Two planetary stages in a robot joint run inside one fixed internal gear, and 900 of these gears are needed a year. Each stage has three planets of module 0.5, 20 degrees, profile shift −0.5. Measured forward from the gear's rear end, the first stage's planets (42 teeth, axes at 12.75 mm radius) lie from 0.2 to 3.2 mm, and the second's (39 teeth, axes at 13.5 mm) from 7.7 to 16.2. The aluminium housing offers a plain seat of 49.7 mm bore, 16.4 mm long, with a shoulder at the front that opens to 44 mm. The gear must not turn in it under 36 N m, the joint's peak. It runs in grease.

Both stages ask for the same ring: 13.5 + 9.75 = 23.25 mm pitch radius, and 12.75 + 10.5 gives the same, so 93 teeth serve both. One profile can then run through the full 16.4 mm, and a broach cuts it in one pass.

The second stage loads the teeth most. Its ring share is 36 × 93 / 108 = 31 N m, or 31 / (3 × 0.02325) = 444 N a planet on 8.5 mm of width. 42CrMo4 bears that without case-hardening, which could warp so thin a ring: only 1.25 mm stands behind the tooth roots.

The outside is knurled to 49.75 mm, 0.05 over the seat. It goes into the heated housing, and the knurl bites as the aluminium shrinks. Chamfers of 0.3 mm lead it in. The tooth spaces are cut 0.03 mm wider than nominal, since the press closes the ring a little.

The model, in CadQuery:

```python
"""Long ring gear."""

import math
import cadquery as cq

LEAD_IN = 0.3
SECOND_STAGE = 11  # this gear is so much longer than that of a joint with one stage
LIP = 1
ROLLER_B = 8
MODULE = 0.5
BACKLASH = 0.03
LIGHT_WIDTH = 5  # 8:1, the stage of lighter joints; only its width counts here
OUTPUT_RING, OUTPUT_SHIFT = 93, 0.5  # 7.2:1, the second stage; where sun and planets meet, the flanks see 1,420 MPa at 30.8 N m and a load factor of 1.25, and the ring's see less than half
FLOAT = 0.2
CARRIER_T = 3.2
RING_D = 49.7
Z_CARRIER = -LIP - ROLLER_B
Z_RING = Z_CARRIER - CARRIER_T
Z_PLANETS = Z_RING - FLOAT
Z_SHIELD = Z_PLANETS - LIGHT_WIDTH - FLOAT


def teeth(module, count, shift, thinner=BACKLASH, tip=1, root=1.25):
    """The outline of a 20 degree spur gear with a tooth on +x; each flank is an arc through its involute, or two on a pinion."""
    alpha, pitch, arcs = math.radians(20), module * count / 2, 2 if count < 20 else 1
    base, top, foot = pitch * math.cos(alpha), pitch + module * (tip + shift), pitch - module * (root - shift)

    def involute(a):
        return math.tan(a) - a

    def half(r):
        return (math.pi / 2 + 2 * shift * math.tan(alpha) - thinner / module) / count + involute(alpha) - involute(math.acos(min(base / r, 1)))

    def spot(r, k, way):
        angle = 2 * math.pi * k / count + way * half(r)
        return r * math.cos(angle), r * math.sin(angle)

    outline = cq.Workplane("XY").moveTo(*spot(foot, 0, -1))
    for k in range(count):
        rise, fall = ([spot(foot + (top - foot) * i / (2 * arcs), k, way) for i in range(2 * arcs + 1)] for way in (-1, 1))
        fall.reverse()
        for i in range(0, 2 * arcs, 2):
            outline = outline.threePointArc(rise[i + 1], rise[i + 2])
        outline = outline.lineTo(*fall[0])
        for i in range(0, 2 * arcs, 2):
            outline = outline.threePointArc(fall[i + 1], fall[i + 2])
        if k < count - 1:
            outline = outline.lineTo(*spot(foot, k + 1, -1))
    return outline.close()


def ring_spaces(count, shift):
    return teeth(MODULE, count, -shift, -BACKLASH, tip=1.25, root=0.8)


length = Z_RING - Z_SHIELD + SECOND_STAGE
result = (
    cq.Workplane("XY")
    .circle((RING_D + 0.05) / 2)
    .extrude(length)
    .edges("%CIRCLE")
    .chamfer(LEAD_IN)
    .cut(ring_spaces(OUTPUT_RING, OUTPUT_SHIFT).extrude(length))
)
```
